In a small oil power pack, this block lies between the pump's manifold and the valve, and shares the valve's two outlets between two lift cylinders. Datum: the centre of the valve's pattern (x, y).

- Ports: P (10.4, 1.25), T (−10.4, 1.25), A (0, −7.55), B (0, 9.95). The manifold below has only P and T; the valve above has all four, with its own seal recesses.
- Valve screws, M5, pass through at (±15.5, −20.25) and (±16.25, 20.25). The valve's 4 mm pin is at (16.25, 12.75).
- Hoses: two on A and two on B, G3/8, with fittings 27 mm across.
- Pressure: 70 bar. Flow: 3.7 l/min.
- A (lowering) needs a relief cartridge, cavity 08, that spills to T.
- Seals below: O-rings 9 × 1.5 mm.
- 40 a year.

Everything here is straight drilling, so I mill the block from 6061 flat bar: 50 × 157 × 40 mm.

P and T go straight through on 6 mm holes, where 3.7 l/min flows at 2.2 m/s. Recesses 12 mm across and 1.2 mm deep hold their O-rings underneath.

A and B come down from the valve into two 9.5 mm galleries, one above the other, drilled from the back and plugged. They lie 18 mm apart in height, with 8.5 mm of metal between them. The thinnest wall, 2.65 mm between the lower gallery and the P and T holes, carries about 7 × 4.75 / 2.65 = 13 MPa at 70 bar.

Each gallery opens to a G3/8 port on both sides, so each cylinder's hoses leave on its own side. The port pairs are 34 mm apart, which leaves 7 mm between fittings.

The relief cartridge screws into the front, with its nose on A. Two plugged 4.2 mm drillings lead its spill to T.

The part in CadQuery (millimetres):

```python
"""Port block."""

import math
import cadquery as cq

SIDES = (-1, 1)
DRILL_POINT = 0.3  # of its diameter
CLEAR = {3: 3.2, 4: 4.5, 5: 5.5, 6: 6.6, 8: 9, 10: 11, 12: 13.5, 16: 17.5, 20: 22}  # clearance holes


def about(size, middle=0):
    return middle - size / 2, middle + size / 2


VALVE_SCREWS = [(s * x, y) for s in SIDES for x, y in ((15.5, -20.25), (16.25, 20.25))]
VALVE_PIN = (16.25, 12.75)
PORT_RECESS = (12, 1.2)
VALVE_WAYS, OIL_WAY = {"P": (10.4, 1.25), "T": (-10.4, 1.25), "A": (0, -7.55), "B": (0, 9.95)}, 6  # NG6
OIL_PORT = 16.66
OIL_PORT_L = 14
PORT_BLOCK_W, PORT_BLOCK_Y, PORT_BLOCK_T = 50, (-45, 112), 40
GALLERIES, GALLERY_D, GALLERY_PLUG = {"A": (62, 15, 11), "B": (95, 25, 29)}, 9.5, 8  # y and z of its ports, and its own z
CARTRIDGE_Z = 15
CAVITY = ((19.05, 14), (17.5, 21), (12.7, 28))  # cavity 08: diameter and depth of its thread 3/4-16, its chamber and its nose
SPILL, SPILL_D, SPILL_PLUG = (-8, PORT_BLOCK_Y[0] + 17, 30), 4.2, 5  # where the two plugged ways from that chamber to T meet


def holes(axis, places, d, span):
    """The cylinders to cut along an axis, over a span of it."""
    low, high = min(span), max(span)
    plane, origin = {
        "x": ("YZ", (low, 0, 0)),
        "y": ("XZ", (0, high, 0)),
        "z": ("XY", (0, 0, low)),
    }[axis]
    return cq.Workplane(plane, origin=origin).pushPoints(places).circle(d / 2).extrude(high - low)


def pointed_hole(body, mouth, out, d, depth):
    """A blind hole from its mouth, with the drill's point beyond its depth."""
    mouth, out = cq.Vector(*mouth), cq.Vector(*out)
    body = body.cut(cq.Workplane(obj=cq.Solid.makeCylinder(d / 2, depth, mouth, out)))
    return body.cut(cq.Workplane(obj=cq.Solid.makeCone(d / 2, 0, DRILL_POINT * d, mouth + out * depth, out)))


DOWN = (0, 0, -1)
FRONT = (0, -1, 0)
BACK = (0, 1, 0)


def make_port_block():
    (front, back), half = PORT_BLOCK_Y, PORT_BLOCK_W / 2
    # shares A and B between the two lift cylinders
    ports = (
        cq.Workplane("XY", origin=(0, front, 0))
        .box(PORT_BLOCK_W, back - front, PORT_BLOCK_T, centered=(True, False, False))
        .edges("|Z")
        .fillet(2)
        .cut(holes("z", VALVE_SCREWS, CLEAR[5], (0, PORT_BLOCK_T)))
        .cut(holes("z", [VALVE_WAYS[way] for way in "PT"], OIL_WAY, (0, PORT_BLOCK_T)))
        .cut(holes("z", [VALVE_WAYS[way] for way in "PT"], PORT_RECESS[0], (0, PORT_RECESS[1])))
        .cut(holes("z", [VALVE_PIN], 4, (PORT_BLOCK_T - 6, PORT_BLOCK_T)))
    )
    for way, (y, z, level) in GALLERIES.items():
        ports = (
            ports.cut(holes("z", [VALVE_WAYS[way]], OIL_WAY, (level, PORT_BLOCK_T)))
            .cut(holes("y", [(0, level)], GALLERY_D, (VALVE_WAYS[way][1] - OIL_WAY / 2 - 1, back)))
            .cut(holes("y", [(0, level)], 12, (back - GALLERY_PLUG - 2, back)))
            .cut(holes("x", [(y, level)], OIL_WAY, about(PORT_BLOCK_W)))
        )
        for s in SIDES:
            ports = ports.cut(holes("x", [(y, z)], OIL_PORT, (s * (half - OIL_PORT_L), s * half)))
    for d, depth in CAVITY:
        ports = ports.cut(holes("y", [(0, CARTRIDGE_Z)], d, (front, front + depth)))
    ports = ports.cut(holes("y", [(0, CARTRIDGE_Z)], SPILL_D, (front, VALVE_WAYS["A"][1])))
    ports = pointed_hole(ports, (SPILL[0], front, SPILL[2]), BACK, SPILL_D, VALVE_WAYS["T"][1] - front)
    ports = ports.cut(holes("y", [SPILL[::2]], 5, (front, front + SPILL_PLUG + 2)))
    ports = pointed_hole(ports, (*SPILL[:2], PORT_BLOCK_T), DOWN, SPILL_D, PORT_BLOCK_T - CARTRIDGE_Z)
    ports = ports.cut(holes("z", [SPILL[:2]], 5, (PORT_BLOCK_T - SPILL_PLUG - 2, PORT_BLOCK_T)))
    point = cq.Solid.makeCone(
        GALLERY_D / 2,
        0,
        GALLERY_D / 2 * math.tan(math.radians(20)),
        cq.Vector(0, VALVE_WAYS["A"][1] - OIL_WAY / 2 - 1, GALLERIES["A"][2]),
        cq.Vector(*FRONT),
    )  # the gallery's drill point
    return ports.cut(cq.Workplane(obj=point))


result = make_port_block()
```
